A fuse swings shut into a jaw made of two facing fingers. Design the finger; 2,400 a year are needed.

Zero is the seat, a vertical copper face 62 mm wide, and the jaw's centre plane. The fuse's tongue is 6.35 mm thick and 24 mm high. It stops 1 mm short of the seat, and its tip is bevelled down to 2.35 mm. Each finger is held by one M8 bolt, 21.5 mm off the centre plane.

A separate steel leaf behind each finger supplies the contact force, about 70 N, pressing 41 to 46 mm out from the seat. The finger itself need not be a spring. The pair carries 200 A continuously. The tongue arrives by hookstick, so it may be several millimetres off centre and strikes the finger first. The air is outdoor air, without direct rain.

Since a steel leaf provides the force, the finger can be copper chosen for conductivity. It is half-hard ETP strip, 1.9 mm thick and 24 mm wide like the tongue. Soft strip won't do: with the fuse out, only the finger holds the leaf back. Up to 70 N on a 40 mm arm gives 70 × 40 / (24 × 1.9² / 6) = 194 MPa; soft copper yields at about 70 MPa, half-hard at about 250. Two fingers share 200 A: 100 / (24 × 1.9) = 2.2 A/mm². Silver plating keeps the sliding contact low in resistance.

From its bolted foot the finger starts 6 mm off centre and leans in to 3.2 mm, half the tongue's thickness. It touches on a straight land from 39 to 48 mm out, right under the leaf's push. The last 11 mm flare outward at 30°, opening the mouth to 19 mm. With the fuse out, the leaves press each tip in by about 1.5 mm, which leaves 16 mm. With the tongue's bevelled tip, that catches an error of about 7 mm either way.

The blank is laser-cut with a 9 mm bolt hole, then bent on a press brake. Both fingers of a jaw are the same piece, turned round.

The model, in CadQuery:

```python
"""Fuse finger. Its flared tip guides the tongue in, and takes the strike of a closing.
Drawn with the seat lying flat: it is z = 0, and z points out of it. The jaw's centre plane is x = 0."""

from math import atan2, cos, degrees, radians, sin
import cadquery as cq

THIN = 1.9
BAR = 6.35
CONTACT_W = 62
FINGER_BOLT_X = 21.5
TONGUE_Z = (411, 435)
FUSE_FINGER_W = TONGUE_Z[1] - TONGUE_Z[0]
FUSE_FINGER_SECTION = [(9.5, 59), (BAR / 2, 48), (BAR / 2, 39), (6, 0), (CONTACT_W / 2, 0)]
CLEARANCE = {4: 4.5, 6: 6.6, 8: 9, 10: 11, 12: 14, 16: 17.5}  # holes for bolts


def polar(radius, angle, about=(0, 0)):
    return (about[0] + radius * cos(radians(angle)), about[1] + radius * sin(radians(angle)))


section = FUSE_FINGER_SECTION
width = FUSE_FINGER_W
t = THIN

# The sheet lies to the left of the section's line, and every bend turns left
headings = [degrees(atan2(b[1] - a[1], b[0] - a[0])) for a, b in zip(section, section[1:])]
far = [polar(t, headings[0] + 90, section[0])]
for point, before, after in zip(section[1:], headings, headings[1:]):
    turn = after - before
    far.append(polar(t / cos(radians(turn / 2)), before + 90 + turn / 2, point))
far.append(polar(t, headings[-1] + 90, section[-1]))

profile = cq.Sketch().polygon(section + far[::-1] + section[:1])

# Bent at an inner radius of one thickness
for corners, radius in ((section[1:-1], 2 * t), (far[1:-1], t)):
    for u, v in corners:
        profile = profile.vertices(cq.selectors.NearestToPointSelector((u, v, 0))).fillet(radius).reset()

strip = cq.Workplane("XZ", origin=(0, width / 2, 0)).placeSketch(profile).extrude(width)

bolt_hole = cq.Workplane("XY").moveTo(FINGER_BOLT_X, 0).circle(CLEARANCE[8] / 2).extrude(t)

result = strip.cut(bolt_hole)
```
